The deck closes a robot lamp's body and carries its star drive. Heights are from the floor, (x, y) from the lamp's axis, front −y.

- Body: ring 110 mm across, 1.5 wall, top at 87. 2.6 × 8 screws rise through towers, socket floors at 80, at (±43.5, −18) and (±43.5, 16).
- Dome: rim 103.2 across, standing at 89.5; inner bead 100 across, crest at 90.7. Clicks on facing forward, releases near 8 N, presses down with 100 N.
- Turntable: bore 33.9, foot running at 89.5 out to radius 18.4; rim radius 40, top 94.3. Keep fingers out.
- LED board: 33.2 across, underside at 97.2, over a 0.8 mm heat sink hanging 17 down, 19 × 21, whose sheet has ears 6.4 wide out to x = ±14.8 for the screws; 2.2 mm screws at (±12, 0).
- Gearmotor: face at 88, shaft (0, 24), nose 7 mm; ears 6 lower at (±17.5, 31).
- 4 mm light rod at (33.4, −30.1). Motor plug fitted by finger from above at (24, 13).

100,000 a year.

Nearly every neighbour arrives from straight above or below, so I build the deck as a 1.5 mm ABS plate with rings and bosses along one draw direction, injection moulded.

The rim is 111 mm across and rests on the body's ring, so the dome's 100 N goes into that wall. A lip drops 2 mm inside it to centre the deck and shut in light. Four legs reach down to the towers.

The dome sits round a ring 99.1 mm across and 4.4 mm high. Five nubs on it stand 0.3 mm beyond the dome's bead, with undersides 15° from vertical so that it lets go to a pull. Steel through a window under each nub forms that underside. A 4 mm key at the rear sets the direction.

The turntable runs on a hollow post 33.6 mm across, open for the heat sink; the screw bosses inside stop 0.8 mm low to take its sheet. A ring 0.5 mm outside the turntable's rim, equally high, keeps fingers out. A 14 mm hole reaches the motor plug.

CAD program (build123d, mm):

```python
"""Deck."""

from math import cos, radians, sin, tan
from build123d import *

wall = 1.5
draft = 0.6
rib = 1
seam = 0.15
big_pilot = 2.1
big_boss = 5.4
small_pilot = 1.8
small_boss = 4.6
collar_r = 55
collar_top = 87
tower_top = 80
deck_screws = [(side * 43.5, y) for side in (1, -1) for y in (-18, 16)]
deck_top, rim_r = 89.5, 55.5
dome_r = 51.6
dome_key = (4, 2.5)
deck_under, lip_h = deck_top - wall, 2
seat_r, seat_h, seat_t = 49.55, 4.4, 1.2
bead_bore_r, bead_top, nubs, nub_w, nub_catch, nub_angle = 50, deck_top + 1.2, 5, 6, 0.3, 15  # the dome's bead clicks over the nubs, and lets go at about 8 N
post_r = 16.8
post_top = 97.2
journal_r, groove_h = 18.4, 1
module = 0.5
wheel_teeth = 80
pinion_teeth = 16
pinion_y = module * (wheel_teeth + pinion_teeth) / 2
shaft_offset = 7
ear_x = 17.5
ear_drop = 6
nose_d = 7
motor_y = pinion_y + shaft_offset
table_top = 91.8
table_r = 40
table_rim = 2.5
table_guard = (table_r + 0.5, 1.1)  # inner radius and wall of the ring that keeps fingers off the turntable
cap_screws = [(12, 0), (-12, 0)]
motor_way_d = 14
sink_t = 0.8
receiver_r = 45
receiver_angle = -42
guide_d = 4
speaker_y = -13
sockets = {"cell": ("PH", 3, -15, 6, 0), "motor": ("PH", 2, 24, 13, 90), "speaker": ("XH", 2, 25.5, speaker_y, 90), "keys": ("PH", 5, 16, -24, 0)}  # series, poles, x, y, turn


def lean(height, angle=draft):
    return height * tan(radians(angle))


def polar(r, angle, centre=(0, 0)):
    return (centre[0] + r * cos(radians(angle)), centre[1] + r * sin(radians(angle)))


def outline(*corners, plane=Plane.XZ):
    """A closed sketch through corners; a third number rounds that corner."""
    points = [c[:2] for c in corners]
    if sum(a[0] * b[1] - a[1] * b[0] for a, b in zip(points, points[1:] + points[:1])) < 0:
        points.reverse()
    with BuildSketch(plane) as sketch:
        Polygon(*points, align=None)
        for u, v, radius in (c for c in corners if len(c) > 2):
            fillet(sketch.vertices().sort_by_distance((u, v, 0))[0], radius)
    return sketch.sketch


def pin(d, tip, root, angle=draft):
    """A drafted boss or core pin along z, d across at its tip."""
    plane = Plane((0, 0, tip), x_dir=(1, 0, 0), z_dir=(0, 0, root - tip))
    return Solid.make_cone(d / 2, d / 2 + lean(abs(root - tip), angle), abs(root - tip), plane)


def pilot(d, floor, mouth):
    """A drafted blind hole along z, d across half way down, with a lead-in at its mouth."""
    way = 1 if mouth > floor else -1
    return pin(d - lean(abs(mouth - floor)), floor, mouth) + pin(d, mouth - 0.3 * way, mouth + 0.1 * way, 40)


def fin(length, width, tip, root, angle=draft):
    """A drafted rib along z, length x width at its tip."""
    grow = 2 * lean(abs(root - tip), angle)
    return Solid.make_loft([Wire.make_rect(length, width, Plane.XY.offset(tip)), Wire.make_rect(length + grow, width + grow, Plane.XY.offset(root))], ruled=True)


def collar_radius(z):
    return collar_r - lean(collar_top - z)


def nub_ramp():
    """The underside of a nub, which lies just over the dome's bead."""
    return [(r, bead_top + 0.15 + (r - bead_bore_r) / tan(radians(nub_angle))) for r in (bead_bore_r - 0.15, bead_bore_r + nub_catch)]


def nub_sector():
    return Pos(seat_r) * fin(10, nub_w, deck_top + seat_h + 1, deck_under - 1)


def nub_window():
    """The steel that forms a nub from below."""
    (_, root_z), (tip, tip_z) = nub_ramp()
    with BuildPart() as part:
        revolve(outline((seat_r, deck_under - 1), (seat_r + 1.2, deck_under - 1), (seat_r + 1.15, tip_z), *reversed(nub_ramp()), (seat_r + 0.05, root_z - 0.3)), Axis.Z)
        add(nub_sector(), mode=Mode.INTERSECT)
    return part.part


lip = collar_radius(collar_top - lip_h) - wall - seam
seat_top, groove, (tip, tip_z) = deck_top + seat_h, journal_r + 0.3, nub_ramp()[1]
guard_r, guard_t = table_guard
with BuildPart() as nub:
    revolve(outline((seat_r - 0.8, deck_top), (tip, deck_top), (tip, tip_z + 0.3), (seat_r - 0.8, seat_top)), Axis.Z)
    add(nub_sector(), mode=Mode.INTERSECT)
with BuildPart() as deck:
    revolve(outline((0, deck_top), (rim_r - 0.05, deck_top, 0.8), (rim_r, collar_top), (lip + 0.05, collar_top), (lip, collar_top - lip_h + 0.4), (lip - 0.4, collar_top - lip_h), (lip - 1.3, collar_top - lip_h), (lip - 1.4, deck_under), (0, deck_under)), Axis.Z)
    # Seat of the dome, with five nubs and a key at the rear
    revolve(outline((seat_r, deck_top), (seat_r - 0.07, seat_top, 0.5), (seat_r - seat_t + 0.07, seat_top), (seat_r - seat_t, deck_top)), Axis.Z)
    with PolarLocations(0, nubs, 30):
        add(nub.part)
        add(nub_window(), mode=Mode.SUBTRACT)
    with Locations((0, dome_r - 1.6)):
        add(fin(dome_key[0], 2.8, deck_top + dome_key[1], deck_top, 3))
    # Post and groove that the turntable runs in, and the guard round its rim
    revolve(outline((post_r + lean(post_top - deck_top), deck_top), (post_r, post_top - 0.3), (post_r - 0.3, post_top), (post_r - 1.4, post_top), (post_r - 1.5, deck_top)), Axis.Z)
    revolve(outline((groove, deck_top), (groove + 0.1, deck_top + groove_h), (groove + 1, deck_top + groove_h), (groove + 1.1, deck_top)), Axis.Z)
    revolve(outline((guard_r, deck_top), (guard_r + 0.07, table_top + table_rim, 0.4), (guard_r + guard_t - 0.07, table_top + table_rim, 0.4), (guard_r + guard_t, deck_top)), Axis.Z)
    with Locations(*cap_screws):
        add(pin(small_boss, post_top - sink_t, deck_top))
    with Locations(*((x * 1.22, y) for x, y in cap_screws)):
        add(fin(2.4, rib, post_top - sink_t - 1, deck_top))
    with Locations(*cap_screws):
        add(pilot(small_pilot, deck_top, post_top - sink_t), mode=Mode.SUBTRACT)
    with Locations(*deck_screws):
        add(pin(big_boss, tower_top, deck_under))
        add(pilot(big_pilot, deck_under + 0.3, tower_top), mode=Mode.SUBTRACT)
    with Locations((ear_x, motor_y), (-ear_x, motor_y)):
        add(pin(small_boss, deck_under - ear_drop, deck_under))
        add(pilot(small_pilot, deck_under + 0.3, deck_under - ear_drop), mode=Mode.SUBTRACT)
    # The post is open to the body for the heat sink, and a finger reaches the motor's socket until the turntable covers the way
    with BuildSketch(Plane.XY.offset(deck_under)):
        Circle(post_r - 1.8)
        with Locations(*((x * 1.2, y) for x, y in cap_screws)):
            SlotOverall(11, small_boss + 1.6, mode=Mode.SUBTRACT)
        with Locations(sockets["motor"][2:4]):
            Circle(motor_way_d / 2)
        with Locations((0, pinion_y)):
            Circle(nose_d / 2 + 0.075)
        with Locations(polar(receiver_r, receiver_angle)):
            Circle(guide_d / 2 + 0.1)
    extrude(amount=wall, mode=Mode.SUBTRACT)

result = deck.part
```
